This hollow shaft carries a welding robot's forearm and turns it ±190° in the elbow, with cables running through. Distances count back from the forearm's joint face.

- Forearm: 90 mm pilot bore, 4 mm deep; six M6 screws on a 60 mm circle, reaching 11 mm in; a 6 mm dowel 34 mm off the axis, midway between two screws.
- Lip seal for a 90 mm shaft: 27 to 35 mm.
- Crossed roller bearing, 80 mm bore: 41 to 57 mm.
- Ring gear, 50 mm bore: 58 to 68 mm, with eight M4 screws on a 63 mm circle. It clamps the bearing's inner ring through a shim of 0.8 to 1.2 mm.
- Lip seal for a 50 mm shaft: 107 to 115 mm. The housing bore behind it is 55 mm.
- Cable liner: 42 mm outside, with a front collar 47 mm across and 4 mm thick, which the forearm shuts in.
- Peaks: 65 N m of torque, 610 N m of bending.

Yearly need: 1,000.

Three diameters fall in order from the front, so bearing, shim and gear all slide on from the rear: 89.96 mm for pilot and front seal, 80 mm for the bearing, and 49.96 mm for gear and rear seal. The step at 41 mm locates the bearing. Its seat runs 0.4 mm past the ring, less than the thinnest shim, so the gear always clamps. This length also centres the shim, so its edge has a chamfer of only 0.1 mm, which leaves 0.3 mm at full diameter: the shim, with its 80.1 mm bore, lies at most 0.05 mm off centre. The 1 mm chamfer of the other turned edges would take all of this length and leave 78.8 mm across at the ring, and the shim could lie 0.65 mm off centre.

Bending hardly stresses it. At the bearing seat, 80 mm outside and 42 mm inside, 610 N m gives about 13 MPa. The screw holes set the metal instead: 3.25 mm remains between the M6 threads and the liner's recess, and 2.25 mm at the recess's chamfered mouth.

That recess is 4.3 mm deep, which gives the collar 0.3 mm of play. The rear neck runs to 121 mm, past the seal, with a 4 mm wall.

C45 is turned from both ends, drilled and tapped, then ground for bearing and seals and blackened.

CAD program (build123d, mm):

```python
"""Roll spindle, along z. Its front end meets the forearm's joint face at z = 191; the brief's distances count down from there."""

import math
from itertools import groupby
from typing import NamedTuple
from build123d import *

X, Y, Z = Vector(1, 0, 0), Vector(0, 1, 0), Vector(0, 0, 1)


def sin(angle):
    return math.sin(math.radians(angle))


def cos(angle):
    return math.cos(math.radians(angle))


def tan(angle):
    return math.tan(math.radians(angle))


def polar(radius, angle, about=(0, 0)):
    return about[0] + radius * cos(angle), about[1] + radius * sin(angle)


class Bolts(NamedTuple):
    """A bolt circle."""

    count: int
    circle: float
    size: int
    start: float = 0

    def spots(self, about=(0, 0)):
        return [polar(self.circle / 2, self.start + 360 * k / self.count, about) for k in range(self.count)]

    def on(self, place):
        return [place * Pos(spot) for spot in self.spots()]


class Ring(NamedTuple):
    """A bearing or a shaft seal."""

    bore: float
    outside: float
    width: float


PLAY = 0.04  # off the shaft of a pilot
SHIM_SEAT, SHIM_EDGE = 0.4, 0.1  # the bearing's seat runs on by this length to centre the shim, so its edge has only this small chamfer
LEAD = 0.5  # lead-in chamfer
BACKLASH = 0.04  # per module
PITCH = {3: 0.5, 4: 0.7, 5: 0.8, 6: 1, 8: 1.25, 10: 1.5, 12: 1.75}
CORE = {3: 2.5, 4: 3.3, 5: 4.2, 6: 5, 8: 6.8, 10: 8.5, 12: 10.2}
DOWEL_L = {3: 8, 4: 10, 6: 12, 8: 20}  # ISO 2338
DOWEL_SLACK = 0.5  # each way, along a dowel's slot
ROLL_BEARING = Ring(80, 120, 16)
ROLL_FRONT_SEAL, ROLL_REAR_SEAL = Ring(90, 110, 8), Ring(50, 65, 8)
ROLL_BEARING_X = 134
RETAINER_X = ROLL_BEARING_X + ROLL_BEARING.width
SPINDLE_X = (70, 191)
SPINDLE_BORE = 42
LINER_COLLAR = 4  # the spindle liner's collar lies in a recess of the spindle's nose, where the forearm shuts it in
LINER_SEAT_X = SPINDLE_X[1] - LINER_COLLAR - 0.3
LINER_SEAT_D = SPINDLE_BORE + 5.5
ROLL_GEAR_BOLTS, FORE_BOLTS, FORE_DOWEL = Bolts(8, 63, 4), Bolts(6, 60, 6), (0, 34)


def at(way, level, a=0, b=0, turn=0):
    """A place that looks along way, at level on that axis and at (a, b) on the other two."""
    origin = (level, a, b) if way.X else (a, level, b) if way.Y else (a, b, level)
    return Location(Plane(origin, x_dir=Y if way.X else X, z_dir=way)) * Rot(0, 0, turn)


def sketch_plane(axis, level):
    return Plane.YZ.offset(level) if axis.X else Plane.XZ.offset(-level) if axis.Y else Plane.XY.offset(level)


def corners(points):
    """The circles that round the corners (a, b, radius) of an anticlockwise polygon."""
    circles = []
    for before, (a, b, radius), after in zip(points[-1:] + points, points, points[1:] + points[:1]):
        corner = Vector(a, b)
        back, on = (Vector(*before[:2]) - corner).normalized(), (Vector(*after[:2]) - corner).normalized()
        centre = corner + (back + on) * (radius / abs(on.cross(back).Z))
        circles.append((centre.X, centre.Y, math.copysign(radius, on.cross(back).Z)))
    return circles


def oblong(a0, a1, b0, b1, radius=0):
    return corners([(a0, b0, radius), (a1, b0, radius), (a1, b1, radius), (a0, b1, radius)])


def outline(circles, inset=0):
    """A sketch of tangents and arcs, anticlockwise round circles (a, b, radius); a negative radius is a hollow."""
    rounds = [(Vector(a, b), radius - inset) for a, b, radius in circles]
    with BuildSketch() as sketch:
        if len(rounds) == 1:
            with Locations(rounds[0][0]):
                Circle(rounds[0][1])
        else:
            pairs = list(zip(rounds, rounds[1:] + rounds[:1]))
            normals = [(q - p).normalized().rotate(Axis.Z, -math.degrees(math.acos((r - s) / (q - p).length))) for (p, r), (q, s) in pairs]
            with BuildLine():
                for ((p, r), (q, s)), normal, following in zip(pairs, normals, normals[1:] + normals[:1]):
                    Line(p + normal * r, q + normal * s)
                    if s:
                        TangentArc(q + normal * s, q + following * s, tangent=Z.cross(normal))
            make_face()
    return sketch.sketch


def slab(circles, axis, start, end, draft=0, edge=0, inset=0):
    """An outline drawn out along an axis; it narrows by draft, and edge rounds its far end."""
    with BuildPart() as solid:
        foot, top = sketch_plane(axis, start), sketch_plane(axis, end)
        if draft:
            loft([foot * outline(circles, inset), top * outline(circles, inset + abs(end - start) * tan(draft))], ruled=True)
        else:
            extrude(foot * outline(circles, inset), end - start, dir=axis)
        if edge:
            fillet(solid.edges().group_by(Axis((0, 0, 0), axis * (end - start)))[-1], edge)
    return solid.part


def spun(profile, place=Location()):
    """A solid of revolution about the z of place, from points (diameter, z) or (diameter, z, corner radius)."""
    points = [(p[0] / 2, p[1], p[2] if len(p) > 2 else 0) for p in profile]
    if sum(p[0] * q[1] - p[1] * q[0] for p, q in zip(points, points[1:] + points[:1])) < 0:
        points.reverse()
    with BuildPart() as solid:
        revolve(place * (Plane.XZ * outline(corners(points))), Axis(place))
    return solid.part


def rod(d, start, end, place=Location(), bore=0):
    return spun([(bore, start), (d, start), (d, end), (bore, end)], place)


def cut_away(*solids):
    add(list(solids), mode=Mode.SUBTRACT)


class Cut(NamedTuple):
    """A machined feature, sunk by depth from each of its places. core: the hole that is there before."""

    name: str
    kind: str  # face, back face, pocket, bore, seat, counterbore, drill, ream, tap, slit, slot
    places: list
    size: float | tuple
    depth: float
    core: float = 0
    through: bool = False


def tapped(name, places, size, depth=None, through=False):
    return Cut(name, "tap", places, size, depth or 2.5 * size, through=through)


def dowel_hole(places, size, tight=False):
    return Cut("dowel", "ream", places, size + (-0.02 if tight else 0.02), DOWEL_L[size] / 2 + 1)


POCKET_R = 10


def drill_depth(cut):
    """A blind thread's core hole runs on for the tap's lead."""
    return cut.depth + (0 if cut.through else 2.5 * PITCH[cut.size])


def cutter(cut):
    d, depth = cut.size, cut.depth
    if isinstance(d, tuple):
        return slab(oblong(-d[0] / 2, d[0] / 2, -d[1] / 2, d[1] / 2, POCKET_R), Z, 0, -depth)
    if cut.kind == "slit":  # from its root, along x and out of the piece
        return slab(oblong(0, d, -d / 2, d / 2), Z, 0, -depth)
    if cut.kind == "slot":
        return slab([(x, 0, d / 2) for x in (-DOWEL_SLACK, DOWEL_SLACK)], Z, 0, -depth)
    if cut.kind == "seat":
        return spun([(0, 0), (d + 2 * LEAD, 0), (d, -LEAD), (d, -depth), (0, -depth)])
    if cut.kind == "drill" and not cut.through:
        return spun([(0, 0), (d, 0), (d, -depth), (0, -depth - 0.3 * d)])
    if cut.kind == "tap" and not cut.through:
        return spun([(0, 0.02), (d, 0.02), (d, -depth), (CORE[d], -depth), (CORE[d], -drill_depth(cut)), (0, -drill_depth(cut) - CORE[d] / 2 * tan(20))])
    return rod(d, 0, -depth)


def machine(cuts):
    """Cuts the features from the part that is being built, side by side."""
    for _, batch in groupby(cuts, lambda cut: cut.places[0].z_axis.direction):
        cut_away(*[place * tool for cut in batch for tool in [cutter(cut)] for place in cut.places])


class Turned(NamedTuple):
    """Steps along z from start, each (diameter, z of its end), or (diameter, z, end diameter) for a taper."""

    start: float
    outside: list
    inside: tuple = ()
    edge: float = LEAD
    groove: tuple = ()  # for an O-ring: floor diameter, z of its middle, width, inside
    thread: tuple = ()  # diameter, pitch, from, to, male


def contour(piece, side):
    """The points (diameter, z) of the outside (side 1) or the bore (side -1), with every edge chamfered."""
    steps, points, z = piece.outside if side > 0 else piece.inside, [], piece.start
    ends = [step[2] if len(step) > 2 else step[0] for step in steps]
    for k, (step, d_end) in enumerate(zip(steps, ends)):
        d, z_end, c = step[0], step[1], piece.edge
        rises = k == 0 or side * (d - ends[k - 1]) > 2 * c
        falls = k == len(steps) - 1 or side * (d_end - steps[k + 1][0]) > 2 * c
        points += [(d - 2 * side * c, z), (d, z + c)] if rises else [(d, z)] * (d != ends[k - 1])
        points += [(d_end, z_end - c), (d_end - 2 * side * c, z_end)] if falls else [(d_end, z_end)]
        z = z_end
    return points or [(0, piece.start), (0, piece.outside[-1][1])]


def tooth_outline(gear):
    """Involute teeth of 20 degrees, with one on the x axis."""
    base, root, tip = gear.pitch_r * cos(20), gear.pitch_r - 1.25 * gear.module, gear.tip_d / 2

    def involute(radius):
        angle = math.acos(base / radius)
        return math.degrees(math.tan(angle) - angle)

    half = 90 / gear.teeth - math.degrees(BACKLASH * gear.module / 2 / gear.pitch_r) + involute(gear.pitch_r)
    low = max(base, root)
    flank = [(radius, half - involute(radius)) for radius in (low, (low + tip) / 2, tip)]
    step = 360 / gear.teeth
    with BuildLine() as tooth:
        for side in (-1, 1):
            ThreePointArc(*[polar(radius, side * angle) for radius, angle in flank])
            if low > root:
                Line(polar(root, side * flank[0][1]), polar(low, side * flank[0][1]))
        CenterArc((0, 0), tip, -flank[2][1], 2 * flank[2][1])
        CenterArc((0, 0), root, flank[0][1], step - 2 * flank[0][1])
    return Face(Wire([edge.rotate(Axis.Z, k * step) for k in range(gear.teeth) for edge in tooth.edges()]))


KEY_RISE = {3: 1.4, 5: 2.3, 6: 2.8}  # keyway depth in the hub, DIN 6885


def keyway(shaft, key, start, end):
    return slab(oblong(0, shaft / 2 + KEY_RISE[key], -key / 2, key / 2), Z, start, end)


REAR_D, SEAT_END, SEAT_EDGE_D = ROLL_REAR_SEAL.bore - PLAY, ROLL_BEARING_X - SHIM_SEAT, ROLL_BEARING.bore - 2 * SHIM_EDGE
# the second step, a taper of no length, is the face at the seat's end; the third is the small chamfer
ROLL_SPINDLE = Turned(SPINDLE_X[0], [(REAR_D, SEAT_END), (REAR_D, SEAT_END, SEAT_EDGE_D), (SEAT_EDGE_D, SEAT_END + SHIM_EDGE, ROLL_BEARING.bore),
                                     (ROLL_BEARING.bore, RETAINER_X), (ROLL_FRONT_SEAL.bore - PLAY, SPINDLE_X[1])],
                      [(SPINDLE_BORE, LINER_SEAT_X), (LINER_SEAT_D, SPINDLE_X[1])], 1)
ROLL_SPINDLE_CUTS = [tapped("forearm screws", FORE_BOLTS.on(at(Z, SPINDLE_X[1])), 6), dowel_hole([at(Z, SPINDLE_X[1], *FORE_DOWEL)], 6, True),
                     tapped("gear screws", ROLL_GEAR_BOLTS.on(at(-Z, ROLL_BEARING_X - SHIM_SEAT)), 4, 12)]
piece = ROLL_SPINDLE
cuts = ROLL_SPINDLE_CUTS
gear = None
key = 0

with BuildPart() as solid:
    add(spun(contour(piece, 1) + contour(piece, -1)[::-1]))
    if piece.groove:
        d, z, wide, inside = piece.groove
        cut_away(rod(d if inside else 2 * d, z - wide / 2, z + wide / 2, bore=0 if inside else d))
    if piece.thread and not piece.thread[4]:
        cut_away(rod(piece.thread[0], *piece.thread[2:4]))
    if gear:
        with BuildPart(mode=Mode.INTERSECT):
            extrude(Plane.XY.offset(piece.start) * tooth_outline(gear), piece.outside[-1][1] - piece.start, dir=Z)
    if key:
        cut_away(keyway(piece.inside[0][0], key, piece.start, piece.outside[-1][1]))
    machine(cuts)

result = solid.part
```
